- Winds the 4 mm wire rope of a balancer and travels along its shaft as it turns, so that the rope always leaves at one place.
- Rope: line radius 54 mm, pull 645 N, 5.6 m to wind. At least two turns must stay on.
- Shaft: 25 mm ball spline. Its nut has a body 40 mm across and 62 mm long, and a flange of 62 × 9 mm with four M5 screws on a 51 mm circle. Torque 35 N m, peak 64 N m.
- Guide roller beside the drum: two ridges of 1.9 mm radius, 9.2 mm apart, run in empty groove up to 16 mm past the leaving rope.
- Rope end: held by a 26 × 30 × 8 mm clamp plate with two M5 screws 15 mm apart, inside the drum's outline.
- Room: 120 mm long. At the nut's end it must pass over a bearing housing 76 mm across.
- 500 a year.

The roller's ridges span two turns, so the groove's pitch is 4.6 mm. Winding 5.6 m at 108 mm takes 16.5 turns, or 76 mm. Another 19 mm holds the start and three dead turns, and 19 mm gives the ridges empty groove. That makes 114 mm.

The drum is turned from 7075-T6 and hard anodised, against wear by the rope. Nut seat and groove are cut in one chucking, so the rope line runs true to the shaft. The groove has a radius of 2.15 mm for the 4 mm rope and is 1.6 mm deep.

Both ends are hollowed to 92 mm, which leaves 6 mm of wall under the groove. One hollow takes the nut's flange and passes over the bearing housing. The other, 14 mm deep, takes the 8 mm clamp plate. A notch 24 mm wide leads the rope in from the groove. Between the hollows the drum is solid round the nut, with M5 threads 11 mm deep in both floors.

The model, in CadQuery:

```python
"""Drum."""

import math
import cadquery as cq

PITCH = {3: 0.5, 4: 0.7, 5: 0.8, 6: 1, 8: 1.25, 10: 1.5, 12: 1.75, 16: 1.5}
SLIP = 0.02
LEAD = 0.5  # lead-in chamfer


def polar(radius, angle):
    return (radius * math.cos(math.radians(angle)), radius * math.sin(math.radians(angle)))


def bolt_circle(diameter, count, first):
    return [polar(diameter / 2, first + k * 360 / count) for k in range(count)]


SHAFT_D = 25
ROPE, DRUM_R, GROOVE_R, GROOVE_DEEP, GROOVE_LEAD, GROOVE_START = 4, 54, 2.15, 1.6, 4.6, 4.3
DRUM_L = 114
DRUM_CUP = 14
NUT_FLOOR = 92
DRUM_ROOM = 92
ROPE_NOTCH = (24, 7)
SPLINE_NUT = (40, 71)
SPLINE_FLANGE = (62, 9)
SPLINE_SCREWS = bolt_circle(51, 4, 45)
DRUM_ROOT = DRUM_R - ROPE / 2
CLAMP_AT = 30
CLAMP_SCREWS = (-7.5, 7.5)


def section(points):
    """Half the section of a round piece: (diameter, z)."""
    return cq.Workplane("XZ").polyline([(d / 2, z) for d, z in points]).close()


def pilot(size, depth):
    """How deep a blind thread is drilled."""
    return depth + math.ceil(4 * PITCH[size]) / 2


def tap(body, plane, places, size, depth):
    face = cq.Workplane(plane)
    body = body.copyWorkplane(face).pushPoints(places).hole(size, depth)
    return body.copyWorkplane(face).pushPoints(places).hole(round(size - PITCH[size], 1), pilot(size, depth))


NUT_SEAT = (SPLINE_NUT[0] + 2 * SLIP, NUT_FLOOR - SPLINE_NUT[1] + SPLINE_FLANGE[1] - 1)  # diameter, end
DRUM_D = 2 * (DRUM_ROOT + GROOVE_DEEP)
DRUM_OUTSIDE = [(DRUM_D - 2 * LEAD, 0), (DRUM_D, LEAD), (DRUM_D, DRUM_L - LEAD), (DRUM_D - 2 * LEAD, DRUM_L)]
DRUM_INSIDE = [(DRUM_ROOM, DRUM_L), (DRUM_ROOM, NUT_FLOOR), (SPLINE_NUT[0] + 2 * LEAD, NUT_FLOOR), (NUT_SEAT[0], NUT_FLOOR - LEAD), NUT_SEAT, (SHAFT_D + 2, NUT_SEAT[1]),
               (SHAFT_D + 2, DRUM_CUP), (DRUM_ROOM, DRUM_CUP), (DRUM_ROOM, 0)]
DRUM_TAP = 11

path = cq.Wire.makeHelix(GROOVE_LEAD, GROOVE_LEAD, DRUM_ROOT + GROOVE_R)
turn = cq.Workplane("XZ").moveTo(DRUM_ROOT + GROOVE_R, 0).circle(GROOVE_R).sweep(path, isFrenet=True)

drum = section(DRUM_OUTSIDE + DRUM_INSIDE).revolve(360, (0, 0, 0), (0, 1, 0))
drum = tap(drum, cq.Plane((0, 0, NUT_FLOOR), (1, 0, 0), (0, 0, 1)), SPLINE_SCREWS, 5, DRUM_TAP)
drum = tap(drum, cq.Plane((0, 0, DRUM_CUP), (1, 0, 0), (0, 0, -1)), [(0, CLAMP_AT + y) for y in CLAMP_SCREWS], 5, DRUM_TAP)
drum = drum.cut(cq.Workplane("XY", origin=(DRUM_ROOM / 2, 0, 0)).box(30, *ROPE_NOTCH, centered=(True, True, False)))
for k in range(-2, int(DRUM_L / GROOVE_LEAD) + 1):
    drum = drum.cut(turn.translate((0, 0, GROOVE_START + k * GROOVE_LEAD)), clean=False)

result = drum
```
